A vertical-landing drone stands on two front legs and a tail skid. Please design the front leg, 120 a year.

It is fixed to the outboard face of a metal block under the wing. Taking the axis of the tube in that block as datum, the face begins 0.4 mm above it. The face has two M3 threads, 7 mm above the axis and 5.5 mm ahead of and behind the centre. They are 6 mm deep. The ground is 123 mm below the axis, measured down the leg, which leans 2.3 degrees sideways.

A touchdown may put 170 N up through one foot, with 51 N of friction along the ground in any direction. Cruise is at 20 m/s, so the leg should be thin seen from ahead. It lands on grass, gravel and wet ground, and crews change it with one key.

Friction decides the thickness. Sideways, 51 N of friction and 7 N from the lean act 123 mm below the block, which makes 7.1 N m. A plate 21 mm wide and 4.76 mm thick has a section of 79 mm³ that way, so it sees about 90 MPa there. Pushed outward, it bends most at the screws, 130 mm above the ground. There 58 N makes 7.5 N m, and the two holes leave 14.2 mm of the width, a section of 54 mm³, so it sees about 140 MPa. Aluminium 6061-T6 yields at 240 MPa, which leaves a reserve of 1.7.

The leg is flat, so it is laser-cut from sheet, drilled and anodised. It needs no bend, and its thin edge faces the airflow.

The top 24 mm keeps the full width, round the screws, where the bending is greatest, and down past the bottom of the block. Below that the plate tapers to a foot 12 mm wide, as the moment falls towards the ground. The foot is set 2 mm forward and has 2.5 mm corners.

Two 3.4 mm holes match the threads. The plate ends 5.5 mm above them and pries on that edge when pushed outward: 58 x 136 / 5.5 = 1,430 N, or about 720 N per M3 screw, which is acceptable.

The part in build123d (millimetres):

```python
"""Leg."""

import math
from functools import cache
from build123d import *

NOSE_HEIGHT, INCIDENCE, DIHEDRAL = 157, 1.5, 2.3
M3_CLEAR = 3.4
ROOT_X = 200
BOOM_AT = (229, 418, -33)
CLAMP_Y = (-10, 172)
CLAMP_WIDTH = 36
LEG_SCREWS = ((5.5, 7), (-5.5, 7))
LEG_SHEET, LEG_WIDTH, LEG_FOOT, LEG_RAKE, FOOT_RADIUS = 4.76, 21, 12, -2, 2.5


def cos(a):
    return math.cos(math.radians(a))


def outline(corners, grow=0.0):
    """A polygon of (x, y, radius), grown by so much all round."""
    with BuildSketch() as sketch:
        with BuildLine():
            Polyline(*[c[:2] for c in corners], close=True)
        make_face()
        for x, y, radius in corners:
            if radius:
                fillet(sketch.vertices().sort_by_distance((x, y, 0))[0], radius)
        if grow:
            offset(amount=grow)
    return sketch.face()


BODY = Pos(0, 0, NOSE_HEIGHT) * Rot(-INCIDENCE, 0, 0)
WING = Pos(ROOT_X, 0, 0) * Rot(0, -DIHEDRAL, 0)  # in the body's frame; MOUNT and LEG are in the wing's
MOUNT = Pos(*BOOM_AT) * Rot(INCIDENCE, 0, 0)
LEG = MOUNT * Pos(CLAMP_WIDTH / 2 + LEG_SHEET / 2, CLAMP_Y[0], 0)


def leg(top, shank, foot_z, holes):
    """A flat leg in the plane x = 0, which tapers below its shank."""
    half, waist = LEG_WIDTH / 2, top - shank
    with BuildPart() as part:
        with BuildSketch(Plane.YZ):
            foot = [(LEG_RAKE + s * LEG_FOOT / 2, foot_z, FOOT_RADIUS) for s in (-1, 1)]
            add(outline([(-half, top, 1.5), (-half, waist, 0), *foot, (half, waist, 0), (half, top, 1.5)]))
            with Locations(*holes):
                Circle(M3_CLEAR / 2, mode=Mode.SUBTRACT)
        extrude(amount=LEG_SHEET / 2, both=True)
    return part.part


@cache
def make_leg():
    """z = 0 is the tube's axis, and y runs aft; heel is the height of that axis above the ground."""
    heel = (BODY * WING * LEG * Pos(-LEG_SHEET / 2, LEG_RAKE, 0)).position.Z
    return leg(LEG_SCREWS[0][1] + 5.5, 24, -round(heel / cos(DIHEDRAL), 1), LEG_SCREWS)


result = make_leg()
```
